- Job: shade a vehicle's camera housing from the sun and keep rain and branches off its roof.
- Datum: the roof's front edge, y = 0, its centreline x = 0, its surface z = 0.
- Housing roof: 230 mm wide, 226 mm long.
- Two supports, 104 mm wide, 12 mm long and 25 mm high, stand at y = 30 and 206 mm. M4 screws pass through them at x = ±36 mm.
- An antenna base, 24 mm in diameter, rises through at x = 0, y = 158 mm.
- On the left, a tray's wall stands at x = 129 mm, up to z = 20 mm.
- Load: a 100 N push on a side edge.
- The sides should be covered, yet air must pass beneath.
- One per vehicle, 300 a year.

A flat lid would let low sun and driven rain in from the sides. This one is a single 2 mm sheet of 5052-H32 with four bends: a flat top on the supports, then two slopes on each side that come down to 2 mm above the roof. Air still flows through from front to back.

The sheet is 234 mm long and overhangs the housing by 4 mm at each end. Its edges reach about 125.5 mm from the middle, some 10 mm past the roof, and keep about 4 mm from the tray.

A 100 N push acts 73 mm outside the supports. Carried by 100 mm of the sheet's length, it gives 7,300 / (100 x 2² / 6) = 110 MPa, which this alloy takes without a set.

Four 4.5 mm holes take the screws. A 25 mm hole clears the antenna by 0.5 mm all round.

CAD program (build123d, mm):

```python
"""Camera hood, drawn in the vehicle's coordinates: the brief's datum lies at x = 0, y = 64, z = 1262."""

from functools import cache
from build123d import *

HEAD_Y = (64, 290)
HEAD_Z = (1167, 1262)
RISER = (104, 12, 25)
HOOD_T = 2
RISER_Y = (94, 270)
HOOD_X = 36
WHIP_Y = 222
HOOD_Z = HEAD_Z[1] + RISER[2]
HOOD_SCREWS = [(s * HOOD_X, y) for s in (-1, 1) for y in RISER_Y]
CLEAR = {3: 3.4, 4: 4.5, 5: 5.5, 6: 6.6, 8: 9, 10: 11}
Y = Vector(0, 1, 0)


def inset(points, distance):
    """A line of points moved to its left."""
    ways = [(Vector(b) - Vector(a)).normalized() for a, b in zip(points, points[1:])]
    lefts = [Vector(-w.Y, w.X) for w in ways]
    return [Vector(p) + (a + b) * (distance / (1 + a.dot(b))) for p, a, b in zip(points, [lefts[0], *lefts], [*lefts, lefts[-1]])]


def folded(points, thickness, radius):
    """The section of bent sheet: one face runs through the points, and the metal lies to their left."""
    near, far = [Vector(p) for p in points], inset(points, thickness)
    with BuildSketch() as section:
        Polygon(*[(p.X, p.Y) for p in near + far[::-1]], align=None)
        for k in range(1, len(near) - 1):
            to_left = (near[k] - near[k - 1]).cross(near[k + 1] - near[k]).Z > 0
            inner, outer = (far[k], near[k]) if to_left else (near[k], far[k])
            fillet(section.vertices().sort_by_distance(inner)[0], radius)
            fillet(section.vertices().sort_by_distance(outer)[0], radius + thickness)
    return section.sketch


def across(y):
    """The plane across the vehicle at y, seen from the front."""
    return Plane.XZ.offset(-y)


@cache
def make_camera_hood():
    brim = [(-124, 1264), (-114, 1278), (-RISER[0] / 2 - 2, HOOD_Z), (RISER[0] / 2 + 2, HOOD_Z), (114, 1278), (124, 1264)]
    with BuildPart() as hood:
        extrude(across(HEAD_Y[0] - 4) * folded(brim, HOOD_T, HOOD_T), HEAD_Y[1] - HEAD_Y[0] + 8, dir=Y)
        with Locations(*[(x, y, HOOD_Z) for x, y in HOOD_SCREWS]):
            Hole(CLEAR[4] / 2, 3)
        with Locations((0, WHIP_Y, HOOD_Z)):
            Hole(12.5, 3)
    return hood.part


result = make_camera_hood()
```
